A robot's cables rise through its first joint, in the middle of a greased reducer. This part keeps grease and cables apart. It is fixed in the turning upper casting and goes in from above, after the joint is assembled.

Depths below the upper casting's deck:
- 0 to 26 mm: a bore of 60 mm in cast iron, which must hold the part and seal.
- 39 to 104 mm: a reducer sleeve with a 64 mm bore, turning at up to 1,200 rpm.
- 132 to 140 mm: a lip seal for a 60 mm shaft in the fixed base, its lip at about 134 mm. The joint turns 340° at up to 195°/s.
- Below that, a 64 mm bore down to 156 mm.

Inside goes a plastic liner, 51.2 mm across, whose top 17 mm are 53.08 mm across and must hold by their fit. Build rate: 150 robots a year, one each.

One outside diameter has to do three things: hold in the casting, clear the sleeve and run in the seal. I turn it from C45 tube in steps of hundredths.

The top 26 mm measure 60.09 mm and press into the 60 mm bore. Everything below is 59.94 mm, so the pipe drops freely through that bore and only the last stretch needs force. It keeps 2 mm from the spinning sleeve.

The pipe is 146 mm long and passes the seal. Its foot meets the lip first, so it has a cone 5 mm long that starts 4.3 mm smaller in diameter and opens the lip without cutting it. The lip then runs on the full diameter. Turning alone wouldn't make that track fit for it: the steel is soft, about 200 HB, and the tool leaves a fine thread that wears the lip and carries grease past it. So I turn the stretch from 130 to 141 mm below the deck to 60.14 mm, have it induction-hardened to at least 45 HRC, and plunge-grind the last 0.2 mm off, to 59.94 mm at Ra 0.2 to 0.8 µm, which leaves no thread. The model below shows the pipe as ground.

The bore is 52 mm, which leaves a wall of 4 mm and passes the liner. Its top 20 mm are opened to 53 mm for the liner's head, which is 0.08 mm larger. The casting's grip, about 30 N/mm², closes this thin wall by another 0.07 mm, so the head is pressed by about 0.15 mm. That is 0.3% of its diameter, which the plastic bears.

The part in OpenSCAD (millimetres):

```openscad
// Cable pipe.

$fn = 180;

LEAD = 0.5;  // lead-in chamfer of seats and spigots
SEAL_LEAD = 2.2;  // DIN 3760: the 24 degree cone on a shaft that goes in against a lip
SEAL_CONE = 5;
PIPE_D = 60;
PIPE_BORE = 52;
PIPE_LENGTH = 146;
LINER_SEAT = 53;

// Finished sizes. The lip's track, from z = -141 to -130, is turned to 60.14, induction-hardened to at least 45 HRC
// and plunge-ground to 59.94 at Ra 0.2 to 0.8
PIPE_PROFILE = [
    [PIPE_BORE / 2 + LEAD, -PIPE_LENGTH],
    [PIPE_D / 2 - SEAL_LEAD, -PIPE_LENGTH],
    [PIPE_D / 2 - 0.03, SEAL_CONE - PIPE_LENGTH],
    [PIPE_D / 2 - 0.03, -27],
    [PIPE_D / 2 + 0.045, -26],
    [PIPE_D / 2 + 0.045, 0],
    [PIPE_BORE / 2 + 1, 0],
    [LINER_SEAT / 2, -1],
    [LINER_SEAT / 2, -20],
    [PIPE_BORE / 2, -21],
    [PIPE_BORE / 2, 1 - PIPE_LENGTH]
];

module cable_pipe() {
    rotate_extrude()
        polygon(PIPE_PROFILE);
}

cable_pipe();
```
